A motor shaft in a robot joint runs in a 30 x 42 x 7 mm ball bearing, which sits in an aluminium end shield against a lip at the far side. The part keeps the bearing's outer ring in its seat against about 200 N of thrust from the gear. The ring stands 0.03 to 0.25 mm proud of the shield's flat face, which is free for threads out to 60 mm diameter. The shaft is 33 mm thick here and turns at 3,000 rpm, as does a rotor with strong magnets, 5 mm in front of the bearing. 1,500 are needed a year, and the bearing must be replaceable.

A flat ring does this job, cut by laser from 1.21 mm sheet with no further shaping. I choose 304 stainless because the rotor's magnets barely attract it.

The bore is 39 mm. It covers the outer 1.5 mm of the bearing, so it presses only on the outer ring, and clears the shaft by 3 mm all round. Three M2.5 button-head screws sit 23.7 mm from the axis, just outside the bearing, which keeps the plate's overhang short. With the plate's leverage, each carries about 200/3 × 6.3/2.8 = 150 N. The outside is 53 mm, inside the free face.

Because the bearing always stands proud, the plate touches it before it touches the shield and is drawn down on it. No close tolerance on the plate is needed. Plate and screw heads together are 2.6 mm high, which leaves 2.4 mm to the rotor.

CAD program (CadQuery, mm):

```python
"""Large bearing retainer. Clamps the rear bearing in the end shield, which so takes the wave generator's thrust both ways."""

import cadquery as cq

bearing = 21
motor_way = 140  # cable way
RETAINER = 1.21
RETAINER_SCREWS = 2.7
CLEAR = {2.5: 2.9}

inner, outer = bearing - 1.5, bearing + RETAINER_SCREWS + 2.8

retainer = (
    cq.Workplane("XY")
    .circle(outer)
    .circle(inner)
    .polarArray(bearing + RETAINER_SCREWS, motor_way + 30, 360, 3)
    .circle(CLEAR[2.5] / 2)
    .extrude(RETAINER)
)

result = retainer
```
